Behind this cover lie the plugs of a robot's elbow, and a fitter takes it off to reach them. Positions are (across, up) in mm from the centre of a duct that comes out through it.

- Window in the housing: from −186 to 80 across and from −97 to 36 up, with a flat machined face round it.
- M5 threads at (−180, −104.5), (−96, −104.5), (−20, −104.5), (89, −84), (89, −20), (74, 43), (−20, 43), (−96, 43), (−193, 34) and (−195, −30).
- A 1 mm rubber gasket, squeezed to 0.85 mm.
- Lines through the cover: the duct, 56 mm, at (0, 0); cables of 10 mm at (−112, −72) and 7 mm at (−153, −84). Each sits in a rubber grommet with a 3 mm wall.
- Dust and coolant splash. The elbow swings, so mass counts.
- 400 a year.

A flat plate is enough, since the housing gives a flat face and all the lines leave square to it. It measures 300 x 162 mm with 16 mm corners and overlaps the window by 14 to 17 mm, which leaves room for the gasket and the screws.

I choose 3 mm aluminium sheet. It weighs about 0.4 kg, where steel would weigh 1.1 kg. The screws stand at most 111 mm apart, and the sheet has to press the gasket between them.

The grommets' walls add 6 mm to each line, so the openings are 62, 16 and 13 mm. The ten screw holes are 5.5 mm for M5. One laser program cuts the outline and every hole, with no bending or threads. The plate is then tumbled, because hands hold its edges, and painted.

The part in CadQuery (millimetres):

```python
"""Elbow cover. X runs across and Y up; the origin lies 250 mm below the duct's centre."""

import cadquery as cq

ELBOW_RISE = 250
SHEET = 3
CLEAR = {3: 3.4, 4: 4.5, 5: 5.5, 6: 6.6, 8: 9, 10: 11, 12: 13.5, 16: 17.5}

ELBOW_COVER = (-203, 97, 138, 300, 16)
ELBOW_COVER_SCREWS = [(-180, 145.5), (-193, 284)] + [(y, z) for y in (-96, -20) for z in (145.5, 293)] + [(74, 293), (89, 166), (89, 230), (-195, 220)]
DUCT_D = 56
COVER_GROMMETS = [(-112, 178, 10), (-153, 166, 7), (0, ELBOW_RISE, DUCT_D)]  # the two cables, and the duct
GROMMET_WALL = 3

u0, u1, v0, v1, r = ELBOW_COVER

result = (
    cq.Workplane("XY")
    .box(u1 - u0, v1 - v0, SHEET, centered=False)
    .translate((u0, v0, 0))
    .edges("|Z")
    .fillet(r)
    .faces(">Z")
    .workplane(origin=(0, 0, 0))
    .pushPoints(ELBOW_COVER_SCREWS)
    .hole(CLEAR[5])
)

for y, z, d in COVER_GROMMETS:
    result = (
        result.faces(">Z")
        .workplane(origin=(0, 0, 0))
        .pushPoints([(y, z)])
        .hole(d + 2 * GROMMET_WALL)
    )
```
